Design the fixed axle on which a gantry trolley's wheels turn; two of the trolley's keeper rollers use it too. It is held in a 12 mm steel side plate, in a 20 mm hole or, for the rollers, a slot 20.5 mm wide. From the plate's inner face, a sleeve of 20.5 mm bore reaches 29 mm inward. Then comes a bearing of 20 mm bore, 20.6 mm wide, whose inner ring measures 33 mm outside. The track's web is 95 mm from the plate, so once the trolley hangs there, tools reach only the plate's outside. Outside, a 3 mm washer and an M16 locking nut 19.6 mm high clamp the stack. In an emergency stop a wheel carries 3.6 kN at the bearing's middle. Dry workshop; 72 a year.

The axle is a cantilever: 3.6 kN acts 39.3 mm from the plate, which makes 141 N m. On a bare 20 mm bar that is 180 MPa, so C45 is chosen over mild steel, and the sleeve's clamped foot lowers it further.

It is turned from bar in one row of steps:

- **Head:** 27 mm across and 6 mm thick, so it presses on the bearing's inner ring alone.
- **Seat:** 19.99 mm, through bearing and sleeve and 9.5 mm into the plate.
- **Thread:** M16. The shoulder before it ends 2 mm inside the plate's outer face, so that the nut clamps the plate and not the axle's shoulder. A 13 mm relief between shoulder and thread lets the threading tool run out.

The head can't be reached behind the track. A 6 mm hexagon socket in the threaded end therefore holds the axle while the nut is turned, all from outside.

The model, in FreeCAD:

```python
"""Wheel axle."""

import math

import FreeCAD as App
import Part
from FreeCAD import Vector

Z = Vector(0, 0, 1)
WHEEL_SEAT = 29
WHEEL_BEARING = 20.6
AXLE_HEAD = WHEEL_SEAT + WHEEL_BEARING
AXLE = dict(outside=[(13, -38), (16, -36.5), (16, -10), (19, -10), (19.99, -9.5), (19.99, AXLE_HEAD), (27, AXLE_HEAD), (27, AXLE_HEAD + 5), (25, AXLE_HEAD + 6)])
AXLE_RELIEF = dict(d=13, z=-14, width=4)
AXLE_KEY, AXLE_KEY_L, AXLE_KEY_HOLE = 6, 8, 11  # a hexagon socket holds the axle while its nut is tightened


def hexagon(flats, z0, z1):
    r = flats / 2 / math.cos(math.pi / 6)
    corners = [Vector(r * math.cos(i * math.pi / 3), r * math.sin(i * math.pi / 3), z0) for i in range(6)]
    return Part.Face(Part.makePolygon(corners + corners[:1])).extrude(Z * (z1 - z0))


def half_section(outside):
    points = [(0, outside[0][1]), *outside, (0, outside[-1][1])]
    corners = [Vector(d / 2, 0, z) for d, z in points]
    return Part.Face(Part.makePolygon(corners + corners[:1]))


def groove(d, z, width, other):
    """A turned groove from diameter d to beyond the surface at diameter other."""
    base = Vector(0, 0, z)
    return Part.makeCylinder(other / 2, width, base).cut(Part.makeCylinder(d / 2, width, base))


axle = half_section(**AXLE).revolve(Vector(0, 0, 0), Z, 360)
axle = axle.cut(groove(**AXLE_RELIEF, other=18)).removeSplitter()
end = AXLE["outside"][0][1]
axle = axle.cut(Part.makeCylinder(AXLE_KEY / 2, AXLE_KEY_HOLE, Vector(0, 0, end)))
axle = axle.cut(hexagon(AXLE_KEY, end, end + AXLE_KEY_L)).removeSplitter()

result = axle
Part.show(result)
```
